A control box of about 30 kg hangs in front of a truck's mast on four small supports, two on each upright. Design the support.

- The upright's front face is the datum plane. It is 44 mm wide.
- The box's side is 1.9 mm sheet and slides on from the front, outside the support, its inner face 30 mm in from the upright's outer edge. It ends 4 mm in front of the datum.
- An M6 screw, 10 mm long under its head, goes in from the side, 18 mm in front of the datum.
- The box's own back wall starts 85 mm in front of the datum.
- Load: a quarter of the box, 75 N down, and about 100 N fore and aft from its overhang.
- The box must come off with a hand key from outside.
- 800 a year, four to a truck.

With only 75 N down and 100 N fore and aft, the thread and the weld set the size, not the load. The lug is a 32 x 32 mm tab of 7.9 mm S355, laser cut and welded by its edge to the upright's face. The weld runs along the tab's inner side and both ends only: on the outer side the box's sheet ends 4 mm from the upright, and a 5 mm fillet would hold it off.

The screw passes 1.9 mm of sheet and has 8.1 mm left. The tab's thickness takes nearly all of it, more than the thread's own diameter, so neither a nut nor access from inside is needed.

The M6 hole sits 18 mm from the weld and 14 mm from the free end. The two free corners are rounded 6 mm, which takes off their points but doesn't lead the box's sides on, since these pass flat along the tab's outer face. For that the edges of the free end are broken 0.5 mm, and the thin sheet is sprung over them by hand. The tab is the same on both faces and fits all four places.

The model, in CadQuery:

```python
"""Box lug. The upright's front face is x = -40, and the box lies toward -x; y is up, and z is the tab's thickness."""

import cadquery as cq

T8 = 7.94
MAST_FRONT = -40
EAR_SCREWS = [(-58, 1454), (-58, 1716)]

result = (
    cq.Workplane("XY", origin=(-72, 0, 0))
    .box(MAST_FRONT + 72, 32, T8, centered=(False, True, False))
    .edges("|Z and <X")
    .fillet(6)
    .faces(">Z")
    .workplane(origin=(EAR_SCREWS[0][0], 0, 0))
    .hole(6)
)
```
